The flat top of our shop robot's base needs a wipeable cover that also carries four hand controls. Measure from the base's centre, y forward.

It lies on a 406 mm round deck with M4 threads at x ±112, y −122 and 30. The drum round it ends 1 mm below the deck's top; its cut edge runs from 209 to 215 mm radius, and the gap inside it should be hidden without an overhang. The mast's covers hang 4 mm above the deck.

Leave room for the mast's foot, 168 × 226 centred at y −55, and two 42 mm grommets at x 108, y −80 and −30.

Controls: two 22.3 mm devices with a 3.2 mm key notch 11.35 mm forward, at (±50, 150); a 12 mm button at (0, 150); a 19 mm lock, 17 across its flats, at (156, 98), whose knob is pulled up and held to free the brakes. The deck is open below them.

Live electrics lie underneath. Stores vary by 20 K. 100 a year.

Everything here is flat, so I have it routed from 3 mm white ABS, flame-retardant because of the electrics below. A laser would melt the edges of this plastic and give off toxic fumes. A 3 mm cutter still fits the 3.2 mm key notches. At 3 mm it stays 1 mm under the mast's covers.

The radius is 211 mm. That laps the drum's cut edge by 2 mm and still ends inside its outer edge, and because the drum lies lower, its halves can slide away underneath.

The foot's opening is 172 × 230, which leaves 2 mm all round. A 72 × 100 opening beside it runs into it and clears both grommets.

The 22.3 mm holes keep their key notches, and the lock's hole has two flats 17.3 mm apart, so none of these turns when it is worked. The push button needs only a round 12.3 mm hole.

ABS grows about 0.6 mm over the 351 mm between the farthest screws in 20 K, so the M4 screws get 5 mm holes.

A fifth screw at (142, 120), 26 mm from the lock, holds the sheet down when the knob is pulled. The nearest of the other four is 81 mm away, and with those alone a 50 N pull on the knob would lift a 100 mm wide strip of this sheet by about 18 mm if the mast's covers didn't stop it first. With the fifth screw the same sum gives about 0.6 mm. The deck has no thread there, so I ask its designer for an M4 one below the hole.

The part in CadQuery (millimetres):

```python
"""Deck cover."""

import cadquery as cq

COVER_R, COVER_T = 211, 3
COVER_HOLE = 5
DECK_STOP_AT, ISOLATOR_AT, RESET_AT, RELEASE_AT = (50, 150), (-50, 150), (0, 150), (156, 98)
DEVICE_HOLE, DEVICE_KEY, DEVICE_KEY_R, KEY_SWITCH_FLATS = 22.3, 3.2, 11.35, 17  # IEC 60947-5-1 panel holes with their key notch
DEVICES = {"Stop button": (22, 1.5, 13, 29.5, 11, 18), "Isolator": (22, 1.5, 13, 40, 8, 18), "Key switch": (19, 1, 24, 22, 2.5, 14),  # thread, pitch, barrel, head, its height, moving part
           "Reset button": (12, 0.75, 18, 14, 1.5, 9), "Brake release": (19, 1, 60, 22, 2.5, 10), "Rear sonar": (12, 1, 30, 14, 1.5, 0), "Status lamp": (16, 1, 16, 22, 10, 0)}
RELEASE_WELL = 27
COVER_SCREWS = [(x, y) for x in (-112, 112) for y in (-122, 30)] + [(142, 120)]  # the last one holds the sheet down beside the lock
LOOMS = [(108, -80), (108, -30)]
FRAME_Y = -55
FOOT_SIZE = (168, 226)

foot_opening = (
    cq.Workplane("XY")
    .center(0, FRAME_Y)
    .rect(FOOT_SIZE[0] + 4, FOOT_SIZE[1] + 4)
    .extrude(COVER_T)
    .edges("|Z")
    .fillet(15)
)
loom_opening = (
    cq.Workplane("XY")
    .center(LOOMS[0][0] - 12, FRAME_Y)
    .rect(72, 100)
    .extrude(COVER_T)
    .edges("|Z")
    .fillet(10)
)
release_hole = (  # two flats keep the lock from turning
    cq.Workplane("XY")
    .center(*RELEASE_AT)
    .circle(DEVICES["Brake release"][0] / 2 + 0.15)
    .extrude(COVER_T)
    .intersect(
        cq.Workplane("XY")
        .center(*RELEASE_AT)
        .rect(KEY_SWITCH_FLATS + 0.3, RELEASE_WELL)
        .extrude(COVER_T)
    )
)

cover = (
    cq.Workplane("XY")
    .circle(COVER_R)
    .extrude(COVER_T)
    .cut(foot_opening)
    .cut(loom_opening)
    .pushPoints([DECK_STOP_AT, ISOLATOR_AT])
    .circle(DEVICE_HOLE / 2)
    .cutBlind(COVER_T)
    .pushPoints([(x, y + DEVICE_KEY_R) for x, y in (DECK_STOP_AT, ISOLATOR_AT)])
    .circle(DEVICE_KEY / 2)
    .cutBlind(COVER_T)
    .pushPoints([RESET_AT])
    .circle(DEVICES["Reset button"][0] / 2 + 0.15)
    .cutBlind(COVER_T)
    .pushPoints(COVER_SCREWS)
    .circle(COVER_HOLE / 2)
    .cutBlind(COVER_T)
    .cut(release_hole)
)

result = cover
```
